The free end of a scrubbing roller turns on a short shaft, and this is that shaft. Measure from the bearing's inner face.
- Outward: a sealed 608 ball bearing, 8 mm bore and 7 mm wide, whose inner ring is 12.5 mm across. The bearing is pressed on and must not creep. Behind it is the wall of the end cap, with an 18 mm relief.
- Inward: the roller's plastic core begins 2 mm away, with a blind hole 12.1 mm in diameter and 20 mm deep. Staff pull the roller off by hand.
- The roller turns at 750 rpm and presses on the floor with 37 N, shared by its two ends.
- Dirty water and detergent reach it all day.

Make 3,000 a year.

Water decides the material: stainless 303, which also turns cleanly. Both diameters are round and on one axis, so the piece is turned from bar.

The journal is 7 mm long, the bearing's full width, and 8.005 mm in diameter. That k5 fit holds the inner ring by a light press. The body is 12 mm in diameter: it slides into the roller's 12.1 mm hole with 0.1 mm of play, and its shoulder touches only the 12.5 mm inner ring, not the seal. At 22 mm long it fills the hole and bridges the 2 mm gap.

Strength is no issue. Half of 37 N acts 3.5 mm from the shoulder, and 65 N mm on an 8 mm shaft is 1.3 MPa. Chamfers of 0.4 mm at both ends lead the stub into bearing and roller.

The model, in CadQuery:

```python
"""Idler stub. z = 0 is its end inside the roller, and z points outward; the bearing's inner face lies at z = 22."""

import cadquery as cq

JOURNAL = 8.005  # k5
IDLER_STUB = ((12, 22), (JOURNAL, 7))
EDGE = 0.4


def stepped(steps):
    """A shaft of steps that rise from z = 0, with both ends chamfered."""
    shaft, z = cq.Workplane("XY"), 0
    for d, length in steps:
        shaft = shaft.union(
            cq.Workplane("XY", origin=(0, 0, z)).circle(d / 2).extrude(length)
        )
        z += length
    return shaft.faces("<Z or >Z").edges().chamfer(EDGE)


result = stepped(IDLER_STUB)
```
